A belt lift in a laboratory analyser needs a bracket that hangs its motor behind an upright column, 90 a year, and that slides off to the rear with the motor. From deck level under the middle of the motor's face (X right, Y back, Z up), the motor has its axis at Z 23.5, a 22 mm pilot and four M3 on a 31 mm square; the column's right side lies at X 18.5 and its rear edge at Y -16, with M2.5 threads at Y -19.5, Z 8.5 and 37, and a 3.02 mm slot, 3.5 deep, at Z 23.5 to set the height. A side plate's inner face lies at X -22.5 (M2.5 at Y -10, Z 6 and 33), a drip cover's spacers stand at Z 45 (M3 at X -11 and 20.75, Y -2.5), a panel locates there by a 2.5 mm dowel at Y -7.5 and a 2 mm tongue at Y -14, both at X 20.75, and the belt pulls the shaft up with as much as 55 N, 31.5 mm in front of the motor.

The bracket must carry up to 55 × 31.5 = 1,730 N mm from the motor's face to the column and bring the motor back to the same height after a change. I mill it from 6061-T6 and anodise it.

A 5 mm plate takes the motor, with a 22.1 mm bore for the pilot. Two cheeks run forward from it. The right one is 4.5 mm thick and 26 mm long, so it overlaps the column's side by 10 mm; its two screws sit in counterbores. Both cheeks leave 0.25 mm beside the heads of the motor screws.

A rib of 6 × 10 mm on the right cheek stops on the column's rear edge. It holds a 3 mm pin that enters the slot and sets the height. The left cheek is 4 mm thick and only 14 mm long, enough for the side plate's threads. The underside stays 0.5 mm above the deck, so the column alone decides how the lift stands.

CAD program (build123d, mm):

```python
"""Motor bracket."""

import math
from typing import NamedTuple
from build123d import *

PITCH = {2: 0.4, 2.5: 0.45, 3: 0.5}
TAP_DRILL = {2: 1.6, 2.5: 2.05, 3: 2.5}
CLEARANCE = {2: 2.4, 2.5: 2.9, 3: 3.4}  # ISO 273, medium
LEAD_IN = 0.3
PRESS = 0.02  # holes for the m6 pins are reamed so much under size
DECK_GAP = 0.5  # a lift stands on its column alone; bracket and side plate stay clear of the deck
DRILL_POINT = 118
MOTOR_HOLES = 31
PILOT_D = 22
MOTOR_Y, MOTOR_Z = 81, 23.5
COLUMN_AT = Vector(8, 37, 0)
COLUMN_W = 28
COLUMN_LOW_T = 10.5
COLUMN_REAR_Y = COLUMN_AT.Y + COLUMN_W
COLUMN_SCREW_EDGE, COLUMN_SCREW_Z = 3.5, (8.5, 37)
PIN_D, PIN_L = 2.5, 10
KEY_D = 3
KEY_L = 8
KEY_PROUD = 3
BRACKET_X0, BRACKET_X1, BRACKET_H, BRACKET_T = -25, 23, 45, 5
PILOT_BORE = PILOT_D + 0.1
RIGHT_CHEEK_X, RIGHT_CHEEK_L = COLUMN_AT.X + COLUMN_LOW_T, 26
CHEEK_LINE_X = (RIGHT_CHEEK_X + BRACKET_X1) / 2
CHEEK_SLOT_Y, CHEEK_SLOT_L, CHEEK_SLOT_W, CHEEK_SLOT_DEPTH = -14, 7, 2, 2.5
CHEEK_PIN_Y, CHEEK_PIN_PROUD = -7.5, 3
LEFT_CHEEK_X, LEFT_CHEEK_T, LEFT_CHEEK_L, LEFT_CHEEK_H = -22.5, 4, 14, 40
RIB_H, RIB_W, RIB_BLEND, RIB_L = 6, 10, 5.5, MOTOR_Y - COLUMN_REAR_Y  # the column's rear edge stops on it
SIDE_SCREW_EDGE, SIDE_SCREW_Z = 5, (6, 33)
STRIP_SCREW_X = (-11, CHEEK_LINE_X)


class Holes(NamedTuple):
    """Equal holes: where they enter, the way they run."""

    name: str
    at: list
    way: tuple
    d: float
    depth: float
    kind: str = "drill"  # drill, flat (bottom), ream or tap
    through: bool = False
    sink: float = 0  # diameter of a 90 degree countersink
    bore: tuple = ()  # counterbore: diameter, depth

    @property
    def mouth(self):
        return self.sink or {"tap": self.d + LEAD_IN, "ream": self.d + 2 * LEAD_IN}.get(self.kind, 0)

    @property
    def drill_d(self):
        return TAP_DRILL[self.d] if self.kind == "tap" else round(self.d - 0.2 * (self.kind == "ream"), 1)

    @property
    def drill_depth(self):
        return self.depth + (3 * PITCH[self.d] if self.kind == "tap" else 0.6 * (self.kind == "ream"))

    def cutter(self):
        """The room of one hole, from the origin down."""
        r = self.d / 2
        if self.bore:
            points = [(self.bore[0] / 2, 0), (self.bore[0] / 2, -self.bore[1]), (r, -self.bore[1])]
        else:
            points = [(self.mouth / 2, 0), (r, r - self.mouth / 2)] if self.mouth else [(r, 0)]
        points.append((r, -self.depth))
        if self.through or self.kind == "flat":
            points.append((0, -self.depth))
        else:
            if self.kind != "drill":
                points += [(self.drill_d / 2, -self.depth), (self.drill_d / 2, -self.drill_depth)]
            points.append((0, -self.drill_depth - self.drill_d / 2 / math.tan(math.radians(DRILL_POINT / 2))))
        return Solid.revolve(Face(Wire.make_polygon([(x, 0, z) for x, z in [(0, 0), *points]])), 360, Axis.Z)


RIGHT, LEFT, BACK, FRONT, UP, DOWN = (1, 0, 0), (-1, 0, 0), (0, 1, 0), (0, -1, 0), (0, 0, 1), (0, 0, -1)
SIGNS = (-1, 1)
MOTOR_SCREWS = Holes("motor screws", [(i * MOTOR_HOLES / 2, 0, MOTOR_Z + j * MOTOR_HOLES / 2) for i in SIGNS for j in SIGNS], FRONT, CLEARANCE[3], BRACKET_T, through=True)
COLUMN_SCREWS = Holes("column screws", [(BRACKET_X1, -RIB_L - COLUMN_SCREW_EDGE, z) for z in COLUMN_SCREW_Z], LEFT, CLEARANCE[2.5], BRACKET_X1 - RIGHT_CHEEK_X, through=True, bore=(5.5, 2.7))
SIDE_TAPS = Holes("side plate screws", [(LEFT_CHEEK_X, -BRACKET_T - SIDE_SCREW_EDGE, z) for z in SIDE_SCREW_Z], RIGHT, 2.5, LEFT_CHEEK_T, "tap", True)
STRIP_TAPS = Holes("strip screws", [(x, -BRACKET_T / 2, BRACKET_H) for x in STRIP_SCREW_X], DOWN, 3, 6.5, "tap")
CHEEK_PIN = Holes("cheek pin", [(CHEEK_LINE_X, CHEEK_PIN_Y, BRACKET_H)], DOWN, PIN_D - PRESS, PIN_L - CHEEK_PIN_PROUD, "ream")
KEY_PIN = Holes("key pin", [(RIGHT_CHEEK_X - RIB_H / 2, -RIB_L, MOTOR_Z)], BACK, KEY_D - PRESS, KEY_L - KEY_PROUD, "ream")
RIBBED_CHEEK = [
    (RIGHT_CHEEK_X, DECK_GAP), (BRACKET_X1, DECK_GAP), (BRACKET_X1, BRACKET_H), (RIGHT_CHEEK_X, BRACKET_H),
    (RIGHT_CHEEK_X, MOTOR_Z + RIB_W / 2), (RIGHT_CHEEK_X - RIB_H, MOTOR_Z + RIB_W / 2),
    (RIGHT_CHEEK_X - RIB_H, MOTOR_Z - RIB_W / 2), (RIGHT_CHEEK_X, MOTOR_Z - RIB_W / 2),
]


def facing(at, way):
    """The place at a point whose own Z runs the given way."""
    turns = {UP: (0, 0, 0), DOWN: (180, 0, 0), BACK: (-90, 0, 0), FRONT: (90, 0, 0), RIGHT: (0, 90, 0), LEFT: (0, -90, 0)}
    return Location(at, turns[way])


def mouths(holes, inward=0.0, of=Pos()):
    """The places of a set of holes, looking out of them, so far in from their mouths; of is the place of their piece."""
    return [of * facing(at, tuple(-v for v in holes.way)) * Pos(0, 0, -inward) for at in holes.at]


def cutters(*sets):
    return [holes.cutter().moved(place) for holes in sets for place in mouths(holes)]


def across(y):
    """The plane that reads X, Z at this Y; it faces the front."""
    return Plane.XZ.offset(-y)


with BuildPart() as bracket:
    with BuildSketch(Plane.XZ):
        with Locations((BRACKET_X0, DECK_GAP)):
            Rectangle(BRACKET_X1 - BRACKET_X0, BRACKET_H - DECK_GAP, align=Align.MIN)
        with Locations((0, MOTOR_Z)):
            Circle(PILOT_BORE / 2, mode=Mode.SUBTRACT)
    extrude(amount=BRACKET_T)
    chamfer(bracket.edges().filter_by(GeomType.CIRCLE).sort_by(Axis.Y)[-1], LEAD_IN)
    # the right cheek, ribbed as far as the column
    with BuildSketch(across(-BRACKET_T)) as cheek:
        Polygon(*RIBBED_CHEEK, align=None)
        fillet(cheek.vertices().group_by(Axis.X)[1].sort_by(Axis.Y)[1:3], RIB_BLEND)
    extrude(amount=RIB_L - BRACKET_T)
    with Locations((RIGHT_CHEEK_X, -RIGHT_CHEEK_L, DECK_GAP)):
        Box(BRACKET_X1 - RIGHT_CHEEK_X, RIGHT_CHEEK_L - RIB_L, BRACKET_H - DECK_GAP, align=Align.MIN)
    # the slot in its top
    with BuildSketch(Plane.XY.offset(BRACKET_H)), Locations((CHEEK_LINE_X, CHEEK_SLOT_Y)):
        SlotOverall(CHEEK_SLOT_L, CHEEK_SLOT_W, rotation=90)
    extrude(amount=-CHEEK_SLOT_DEPTH, mode=Mode.SUBTRACT)
    # the left cheek
    with Locations((LEFT_CHEEK_X, -LEFT_CHEEK_L, DECK_GAP)):
        Box(LEFT_CHEEK_T, LEFT_CHEEK_L, LEFT_CHEEK_H - DECK_GAP, align=Align.MIN)
    add(cutters(MOTOR_SCREWS, COLUMN_SCREWS, SIDE_TAPS, STRIP_TAPS, CHEEK_PIN, KEY_PIN), mode=Mode.SUBTRACT)

result = bracket.part
```
